The tilting part of a robot's wrist straddles a fixed housing and carries the tool's reducer.

Datum: wrist centre; x toward the tool, y along the tilt axis (mm).
- Fixed housing between: y ±40, sweeping over −125 to +120° a radius of 71 mm up to y = −24, which narrows to 39 mm from y = −22 on
- Tilt reducer at y = −78: pilot 134, eight M6 on 172
- Support bearing 65 × 7 at y = 46–53
- Tool reducer at x = 104: pilot 100, eight M5 on 113
- Gear cover at y = 70: six M6 on 184, two 8 mm dowels
- Three gears, 51 across, y = 58–68, at (x, z) = (0, 0), (31.5, 36.2), (63, 0). The second has a 22 × 6 bearing at y = 50–56; the third a 30 mm bearing sleeve, its 48 mm collar seated at y = 52 with two M3 on 39
- Two M8 threads for equipment on the rim beside the gears, at y = 57
- Peak torques: tilt 540 Nm, tool 244 Nm; payload 60 kg
- Greased inside, with a bevel pair at x = 63, y = 0; splashes outside
- 200 a year

The arm carries this part at its far end, so it is aluminium. Two cheeks joined by a nose, with a hollow between, suit a sand casting in A356. One core forms the hollow. A single casting also keeps the tilt seats and the tool's pilot in fixed relation once they are bored.

The cheeks' inner faces stand at y = ±42, 2 mm clear of the housing. They are 36 mm thick at the reducer and 28 mm at the gears. The nose, 125 mm across, begins at x = 74, 3 mm outside the housing's sweep.

Pockets of 55 mm leave 2 mm round the teeth of the second and third gears. A wall round the last bevel pair keeps its grease in, with a port on each side. It reaches in to x = 42, 3 mm from the housing's narrow part, and ends at y = −19, 3.2 mm from the wide part. Both faces are as cast and can each be out by about 1 mm: a wall that ended at y = −21 would stand only 1.2 mm from the wide part and might rub. The end at y = −19 still leaves 3 mm of metal beside the bevel room.

At peak, each M6 of the tilt reducer resists 540/(8 × 0.086) = 785 N of slip, so its thread runs 14 mm deep in the soft metal.

CAD program (build123d, mm):

```python
"""Tilting body."""

import math
from collections import namedtuple
from functools import cache
from build123d import *

WRIST = 135
STOCK = 3  # on cast faces that are machined
LEAD_IN = 0.5
MARK_D, MARK_DEPTH = 4, 2  # two drilled marks stand side by side when an axis is at zero
CENTRE = (0, 0)
PITCH = {3: 0.5, 4: 0.7, 5: 0.8, 6: 1, 8: 1.25, 10: 1.5, 12: 1.75, 16: 2}
TAP_DRILL = {3: 2.5, 4: 3.3, 5: 4.2, 6: 5, 8: 6.8, 10: 8.5, 12: 10.2, 16: 14}


def polar(radius, angle, about=CENTRE):
    return about[0] + radius * math.cos(math.radians(angle)), about[1] + radius * math.sin(math.radians(angle))


def bolt_circle(diameter, count, start=0, about=CENTRE):
    return [polar(diameter / 2, start + 360 * k / count, about) for k in range(count)]


Reducer = namedtuple("Reducer", "body flange_d flange_from flange_to length carrier case_screw case_holes carrier_screw carrier_holes bore ratio kg name "
                     "ports dowel dowels spigot seat", defaults=((), 0, (), 0, 0))  # seat: of carrier screws that pass through the carrier
REDUCER_5 = Reducer(134, 186, 38, 50, 58, 104, 6, bolt_circle(172, 8), 6, bolt_circle(86, 12, 15), 34, 70, 5,
                    "cycloidal reducer, flange 186, 70 to 1, 270 N m", dowel=8, dowels=bolt_circle(86, 2, 90), spigot=66, seat=39)
REDUCER_6 = Reducer(100, 125, 9, 19, 43, 92, 5, bolt_circle(113, 8, 22.5), 6, bolt_circle(78, 6, 30), 20, 41, 2.3,
                    "flat cycloidal reducer, flange 125, 41 to 1, 122 N m")
Gear = namedtuple("Gear", "module teeth shift", defaults=(0,))


def between(a, b):
    return a.module * (a.teeth + b.teeth) / 2


BARREL_R = 103
CHEEK_Y = 42
FAR_Y = 70
CORE_Y = 40
BARREL_Y = -CORE_Y - REDUCER_5.flange_from
FLANGE_D, FLANGE_T = 125, 12
NOSE_FROM, NOSE_TO = 74, WRIST - FLANGE_T - REDUCER_6.flange_to
SIDE_GEAR, SIDE_X = Gear(1.5, 32), 63
IDLER_ANGLE = math.degrees(math.acos(SIDE_X / 2 / between(SIDE_GEAR, SIDE_GEAR)))
IDLER = polar(between(SIDE_GEAR, SIDE_GEAR), IDLER_ANGLE)
GEAR_Y = 56
SLEEVE_D = 30
SUPPORT_Y = 46
CARTRIDGE_HOLES = bolt_circle(39, 2, 90)
CARTRIDGE_Y = 52
CARTRIDGE_COLLAR = 48
FAR_HOLES, FAR_DOWELS = bolt_circle(184, 6, 30), [(-92, 0), polar(92, -60)]
RIM_PLUGS, RIM_PLUG_Y = (67, 105), 57  # angles of two plugged threads on the far cheek's rim
NOSE_PORT = (SIDE_X + 5, -3)
NOSE_WALL, NOSE_WALL_END = 21, -19  # half width of the wall round the last bevel pair, and the y at which it ends, clear of the housing


def point(axis, spot, level):
    u, v = spot[:2]
    return Vector({"X": (level, u, v), "Y": (u, level, v), "Z": (u, v, level)}[axis[-1]])


def sign(side):
    return -1 if side[0] == "-" else 1


def facing(side, level=0, spot=CENTRE, turn=0):
    """The plane at that level which looks toward side, its x turned about the axis."""
    return Plane(point(side, spot, level), point(side, polar(1, turn), 0), point(side, CENTRE, sign(side)))


def outline(axis, level, corners):
    """A closed outline through corners (u, v) or (u, v, radius)."""
    spots, ends = [point(axis, c, level) for c in corners], []
    for k, (corner, p) in enumerate(zip(corners, spots)):
        if len(corner) == 2:
            ends.append((p, None, p))
            continue
        a, b = (spots[k - 1] - p).normalized(), (spots[(k + 1) % len(spots)] - p).normalized()
        half, r = math.radians(a.get_angle(b)) / 2, corner[2]
        ends.append((p + a * r / math.tan(half), p + (a + b).normalized() * (r / math.sin(half) - r), p + b * r / math.tan(half)))
    edges = []
    for (start, middle, end), following in zip(ends, ends[1:] + ends[:1]):
        edges += [Edge.make_three_point_arc(start, middle, end)] if middle else []
        edges.append(Edge.make_line(end, following[0]))
    return Wire(edges)


def oblong(u0, u1, v0, v1, radius=0):
    return [(u, v, radius) if radius else (u, v) for u, v in ((u0, v0), (u1, v0), (u1, v1), (u0, v1))]


def prism(axis, corners, start, end):
    return Solid.extrude(Face(outline(axis, start, corners)), point(axis, CENTRE, end - start))


def lofted(axis, sections, ruled=True):
    return Solid.make_loft([outline(axis, level, corners) for level, corners in sections], ruled)


def spun(axis, profile, spot=CENTRE):
    """A profile of (radius, level) or (radius, level, fillet), revolved about the axis through spot."""
    face = Face(outline("Y", 0, profile))
    return Solid.revolve(face, 360, Axis.Z).moved(facing(axis[-1], 0, spot, 17).location)


def rod(axis, diameter, start, end, spot=CENTRE):
    return Solid.make_cylinder(diameter / 2, abs(end - start), facing(axis[-1], min(start, end), spot))


def turned_about_z(solid, angle):
    return solid.rotate(Axis.Z, angle)


Cut = namedtuple("Cut", "name kind side spots size top bottom cored island place", defaults=(0, 0, Location()))
POCKET_R = 11


def corner_radius(cut):
    return cut.size[1] / 2 if cut.kind == "keyway" else (*cut.size, POCKET_R)[3]


def tap_reach(cut):
    """The level to which a blind thread's core hole is drilled."""
    return cut.bottom - sign(cut.side) * 2 * PITCH[cut.size]


def removed_by(cut, spot):
    place, depth = cut.place * facing(cut.side, cut.top, spot).location, abs(cut.top - cut.bottom)
    if isinstance(cut.size, tuple):
        (length, width, turn), radius = cut.size[:3], corner_radius(cut) - 0.01 * (cut.kind == "keyway")
        return [turned_about_z(prism("Z", oblong(-length / 2, length / 2, -width / 2, width / 2, radius), -depth, 0), turn * sign(cut.side) * (-1 if "Y" in cut.side else 1)).moved(place)]
    r = cut.size / 2
    if cut.kind == "seat":
        return [spun("Z", [(0, -depth), (r, -depth), (r, -LEAD_IN), (r + LEAD_IN, 0), (0, 0)]).moved(place)]
    if cut.island:
        return [spun("Z", oblong(cut.island / 2, r, -depth, 0)).moved(place)]
    if cut.kind == "tap":
        core, reach = TAP_DRILL[cut.size] / 2, abs(cut.top - tap_reach(cut))
        return [spun("Z", [(0, -reach), (core, -reach), (core, -depth), (r, -depth), (r, 0), (0, 0)]).moved(place)]
    return [rod(cut.side, cut.size, cut.top, cut.bottom, spot).moved(cut.place)]


def machine(cuts):
    """Takes the features out of the part that is being built."""
    for cut in cuts:
        add([solid for spot in cut.spots for solid in removed_by(cut, spot)], mode=Mode.SUBTRACT)


def zero_mark(side, spot, level):
    return Cut("zero mark", "spot", side, [spot], MARK_D, level + sign(side) * MARK_DEPTH, level - sign(side) * MARK_DEPTH)


def about(spots, centre):
    return [(u + centre[0], v + centre[1]) for u, v in spots]


@cache
def tilting_body_body():
    with BuildPart() as tilt:
        add([rod("Y", 2 * BARREL_R, BARREL_Y - 10, FAR_Y + 10), rod("X", FLANGE_D, NOSE_FROM, NOSE_TO + 10)])
        add(lofted("Z", [(z, oblong(-120, NOSE_TO + k, BARREL_Y - k, FAR_Y + k)) for z, k in ((-110, 2.5), (0, 5), (110, 2.5))]), mode=Mode.INTERSECT)
    return tilt.part


def between_cheeks():
    return spun("Y", [(0, BARREL_Y - 33), (64, BARREL_Y - 27), (64, -CHEEK_Y), (BARREL_R - 4, -CHEEK_Y), (BARREL_R + 1, -CHEEK_Y - 5), (BARREL_R + 25, -CHEEK_Y + 20),
                      (BARREL_R + 25, CHEEK_Y - 20), (BARREL_R + 1, CHEEK_Y + 5), (BARREL_R - 4, CHEEK_Y), (26, CHEEK_Y), (26, FAR_Y + 28), (0, FAR_Y + 30)])


@cache
def tilting_body_cores():
    with BuildPart() as core:
        add(between_cheeks())
        add(spun("X", [(0, NOSE_FROM), (FLANGE_D / 2, NOSE_FROM, 6), (FLANGE_D / 2, NOSE_TO + STOCK), (0, NOSE_TO + STOCK)]), mode=Mode.SUBTRACT)
        add(prism("Y", [(SIDE_X - NOSE_WALL, -NOSE_WALL, 20), (80, -NOSE_WALL), (80, NOSE_WALL), (SIDE_X - NOSE_WALL, NOSE_WALL, 20)], NOSE_WALL_END, CHEEK_Y + 1),
            mode=Mode.SUBTRACT)  # wall round the last bevel pair
    return [core.part]


RIM_SEATS = [Rot(0, 90 - angle, 0) * Pos(0, RIM_PLUG_Y, BARREL_R) for angle in RIM_PLUGS]
TILTING_BODY_CUTS = [
    Cut("face of the gear cover", "face", "+Y", [CENTRE], 2 * BARREL_R + 4, FAR_Y + 6, FAR_Y),
    Cut("room of the side gears", "pocket", "+Y", [IDLER, (SIDE_X, 0)], 55, FAR_Y, GEAR_Y),
    Cut("mouth of the support bearing", "pocket", "+Y", [CENTRE], 68, FAR_Y, GEAR_Y, 50),
    Cut("support bearing", "seat", "+Y", [CENTRE], 65, GEAR_Y, SUPPORT_Y, 50),
    Cut("shoulder of the support bearing", "pocket", "+Y", [CENTRE], 61, SUPPORT_Y, CHEEK_Y - 1, 50),
    Cut("bearing of the idler", "seat", "+Y", [IDLER], 22, GEAR_Y, GEAR_Y - 6),
    Cut("relief under the bearing", "spot", "+Y", [IDLER], 18, GEAR_Y - 6, GEAR_Y - 7),
    Cut("collar of the cartridge", "pocket", "+Y", [(SIDE_X, 0)], CARTRIDGE_COLLAR + 1, GEAR_Y, CARTRIDGE_Y),
    Cut("bearing cartridge", "seat", "+Y", [(SIDE_X, 0)], SLEEVE_D, CARTRIDGE_Y, 5),
    Cut("cartridge screws", "tap", "+Y", about(CARTRIDGE_HOLES, (SIDE_X, 0)), 3, CARTRIDGE_Y, CARTRIDGE_Y - 7),
    Cut("gear cover screws", "tap", "+Y", FAR_HOLES, 6, FAR_Y, FAR_Y - 14),
    Cut("gear cover dowels", "ream", "+Y", FAR_DOWELS, 8, FAR_Y, FAR_Y - 10),
    Cut("face of reducer 5", "face", "-Y", [CENTRE], 2 * BARREL_R + 4, BARREL_Y - 6, BARREL_Y, 126),
    Cut("pilot of reducer 5", "seat", "-Y", [CENTRE], REDUCER_5.body, BARREL_Y, 1 - CHEEK_Y, 126),
    Cut("cover screws", "tap", "-Y", REDUCER_5.case_holes, 6, BARREL_Y, BARREL_Y + 14),
    Cut("face of reducer 6", "face", "+X", [CENTRE], FLANGE_D + 4, NOSE_TO + 5, NOSE_TO),
    Cut("pilot of reducer 6", "seat", "+X", [CENTRE], REDUCER_6.body, NOSE_TO, WRIST - FLANGE_T - REDUCER_6.length - 0.5),
    Cut("screws of reducer 6", "tap", "+X", REDUCER_6.case_holes, 5, NOSE_TO, NOSE_TO - 12),
    Cut("room of the last bevel pair", "pocket", "+X", [CENTRE], 32, 80, SIDE_X),
    zero_mark("+Z", (NOSE_TO - 5, 0), FLANGE_D / 2),
    *(Cut("grease port", "plug", side, [NOSE_PORT], 8, sign(side) * NOSE_WALL, sign(side) * 13) for side in ("-Z", "+Z")),
    *(Cut("thread for equipment", "tap", "+Z", [CENTRE], 8, 0, -11.5, place=place) for place in RIM_SEATS),
]
body = tilting_body_body()
cores = tilting_body_cores()
cuts = TILTING_BODY_CUTS

with BuildPart() as casting:
    add(body)
    for core in cores:
        add(core, mode=Mode.SUBTRACT)
    machine(cuts)

result = casting.part
```
